A small servo motor turns a robot's forearm through a gear train. We need the first pinion, on the motor's shaft. All distances run from the motor's mounting face.

- Shaft: 14 mm in diameter, 30 mm long, with a shoulder at 5 mm, a 5 mm key from 7 to 23 mm, and an M4 thread in its end.
- Mating wheel: 99 teeth, module 1, 20°, profile shift −0.3; teeth from 52 to 62 mm; axis 56 mm from the shaft's.
- Between 4 and 50 mm the pinion runs in a 30 mm bore.
- Torque: 2 Nm continuous, 4.4 Nm peak, reversing, at up to 3,900 rpm.
- Runs in gear oil; flanks are not ground after hardening.
- 400 a year.

The centre distance settles the tooth count: 2 × 56 − 99 = 13. Thirteen teeth would be undercut at the root, so the pinion takes a profile shift of +0.3, which also cancels the wheel's −0.3. Its teeth are 12 mm wide and overlap the wheel by 1 mm at each side.

They are too small to fit round a 14 mm shaft. The pinion therefore has a 24 mm hub on the shaft and carries its teeth beyond the shaft's end. A 10.8 mm neck between them lies below the tooth roots, so the hob runs out freely. At 4.4 Nm its shear stress is about 18 MPa. Bending counts for more: the tooth force of 720 N acts 22 mm from the hub and stresses the neck to about 132 MPa, reversing with every turn. Even trebled by the sharp corner at the hub, that is about 400 MPa, below the 500 MPa or so that case-hardened 16MnCr5 bears in rotating bending.

An M4 screw through the middle clamps it. The keyway ends in a 20 mm groove inside the blind bore, where the slotting tool runs out. The 16MnCr5 is case hardened for wear, and teeth are cut 0.04 mm thin to allow for distortion.

CAD program (CadQuery, mm):

```python
"""Pinion 4."""

from math import acos, cos, degrees, pi, radians, sin, tan
import cadquery as cq

LEAD_IN = 0.5
CLEAR = 4.5
KEY_SEAT = (2.5 + 0.5, 2.3)  # DIN 6885: width, depth in shaft and hub
SHAFT, REACH, KEY = 14, 30, 5
MOTOR_SHOULDER = 5
LOOSE = 0.04
MODULE, TEETH, SHIFT = 1, 13, 0.3
PINION_SPAN = (51, 63)  # teeth, from the motor's face
UNDERCUT_D, UNDERCUT_W = 20, 5  # just over the keyways' corners


def polar(r, angle):
    return r * cos(radians(angle)), r * sin(radians(angle))


def flank():
    """Root radius, and three points (radius, half the tooth's angle) of a 20 degree involute."""
    pitch = MODULE * TEETH / 2
    base, tip, root = pitch * cos(radians(20)), pitch + MODULE * (1 + SHIFT), pitch - MODULE * (1.25 - SHIFT)
    involute = lambda r: degrees(tan(acos(base / r)) - acos(base / r))
    thick, low = MODULE * (pi / 2 + 2 * SHIFT * tan(radians(20))) - LOOSE, max(base, root)
    return root, [(r, degrees(thick / 2 / pitch) + involute(pitch) - involute(r)) for r in (low, low + 0.4 * (tip - low), tip)]


z0, z1 = PINION_SPAN
root, points = flank()
tip_d = MODULE * (TEETH + 2 + 2 * SHIFT)
neck_d = round(2 * root - 0.3, 1)  # Under the roots, so that the hob runs out.
hub_r, neck_r, tip_r = (SHAFT + KEY + 5) / 2, neck_d / 2, tip_d / 2
bore_r, screw_r = SHAFT / 2, CLEAR / 2

# A turned body from the motor's shoulder upward
outer = [
    (hub_r - LEAD_IN, MOTOR_SHOULDER), (hub_r, MOTOR_SHOULDER + LEAD_IN),
    (hub_r, REACH + 5 - LEAD_IN), (hub_r - LEAD_IN, REACH + 5),
    (neck_r, REACH + 5), (neck_r, z0),
    (tip_r - LEAD_IN, z0), (tip_r, z0 + LEAD_IN),
    (tip_r, z1 - LEAD_IN), (tip_r - LEAD_IN, z1),
]
inner = [
    (bore_r + LEAD_IN, MOTOR_SHOULDER), (bore_r, MOTOR_SHOULDER + LEAD_IN),
    (bore_r, REACH + 1),
    (screw_r + LEAD_IN, REACH + 1), (screw_r, REACH + 1 + LEAD_IN),
    (screw_r, z1 - LEAD_IN), (screw_r + LEAD_IN, z1),
]
blank = cq.Workplane("XZ").polyline(outer + inner[::-1]).close().revolve(360, (0, 0), (0, 1))

# One tooth, its tip and chamfers taken from the blank's rim
rise, fall = ([polar(r, way * half) for r, half in [(root - 0.2, points[0][1]), *points]] for way in (-1, 1))
tooth = (
    cq.Workplane("XY", origin=(0, 0, z0))
    .moveTo(*rise[0])
    .lineTo(*rise[1])
    .threePointArc(rise[2], rise[3])
    .lineTo(tip_d, 0)
    .lineTo(*fall[3])
    .threePointArc(fall[2], fall[1])
    .lineTo(*fall[0])
    .close()
    .extrude(z1 - z0)
    .intersect(blank.rotate((0, 0, 0), (0, 0, 1), 180))
)

# Leaves only teeth of the blank's rim between z0 and z1.
rim = cq.Workplane("XY", origin=(0, 0, z0)).circle(tip_d).circle(root).extrude(z1 - z0)
body = blank.cut(rim)
for k in range(TEETH):
    body = body.union(tooth.rotate((0, 0, 0), (0, 0, 1), 360 / TEETH * k))

# A groove in a blind bore, in which the slotting tool runs out.
undercut = (
    cq.Workplane("XY", origin=(0, 0, REACH - 1 - UNDERCUT_W))
    .circle(UNDERCUT_D / 2)
    .extrude(UNDERCUT_W)
)
body = body.cut(undercut)

reach = SHAFT / 2 + KEY_SEAT[1]
keyway = cq.Workplane("XY", origin=(0, 0, MOTOR_SHOULDER)).box(
    reach, KEY, REACH - 3 - MOTOR_SHOULDER, centered=(False, True, False)
)
result = body.cut(keyway)
```
